A remote camera stands on a tripod or hangs upside down from one. Its die-cast aluminium floor needs a durable thread for the tripod's screw.

- Thread: 1/4-20 UNC, open at the floor's outer face. Screws enter up to 5.5 mm.
- Seat: an 11.0 mm round hole through a floor 5.0 mm thick.
- Inside the camera, a circuit board lies 8.9 mm above the floor's outer face. Nothing may touch it, not even an overlong screw.
- Around the hole, a circle 16 mm across is free on the inside.
- Load: 235 N pulling outward along the screw, and repeated tightening by hand.
- Indoor use, with frequent changes of tripod plate.
- 8,000 a year, two in each camera.

The screw goes in and out for years, so the thread should be harder than the aluminium floor. I turn the socket from stainless 303, which cuts well and needs no plating.

It is pressed in from inside. The seat, to be knurled, is 11.04 mm across for the 11.0 mm hole, with a nose tapering to 10.4 mm to start it straight. A 15 mm flange then rests on the inner face, so a pull draws the socket tighter onto the floor and doesn't rely on the press fit. Its ring of contact is 82 mm², and 235 N makes only 2.9 MPa.

The hole is blind. The thread is 5.5 mm deep and the drill stops at 7.5 mm, under a 0.8 mm roof, so a long screw bottoms in steel and can't reach the board. The 5.1 mm hole must be finished with a flat-bottomed drill, because an ordinary 118° point is 1.5 mm long and would come through the roof. The whole part is 8.3 mm high and clears the board by 0.6 mm.

The model, in CadQuery:

```python
"""Tripod socket. Pressed in from inside, so that the tripod's screw pulls its flange onto the floor; blind, so that no screw reaches a board."""

import cadquery as cq

TRAY_Z = 0.5
TRIPOD_Z = 5.5
TRIPOD_DEPTH = 5.5

TRIPOD_THREAD, TRIPOD_DRILL, TRIPOD_H = 6.35, (5.1, TRIPOD_DEPTH + 2), TRIPOD_Z - TRAY_Z
TRIPOD_PROFILE = [(5.2, 0), (5.52, 0.6), (5.52, TRIPOD_H), (7.5, TRIPOD_H), (7.5, TRIPOD_DRILL[1] + 0.8)]

socket = (
    cq.Workplane("XZ")
    .polyline([(0, 0), *TRIPOD_PROFILE, (0, TRIPOD_PROFILE[-1][1])])
    .close()
    .revolve(360, (0, 0), (0, 1))
)
thread = cq.Workplane("XY").circle(TRIPOD_THREAD / 2).extrude(TRIPOD_DEPTH)
drill = cq.Workplane("XY").circle(TRIPOD_DRILL[0] / 2).extrude(TRIPOD_DRILL[1])

result = socket.cut(thread).cut(drill)
```
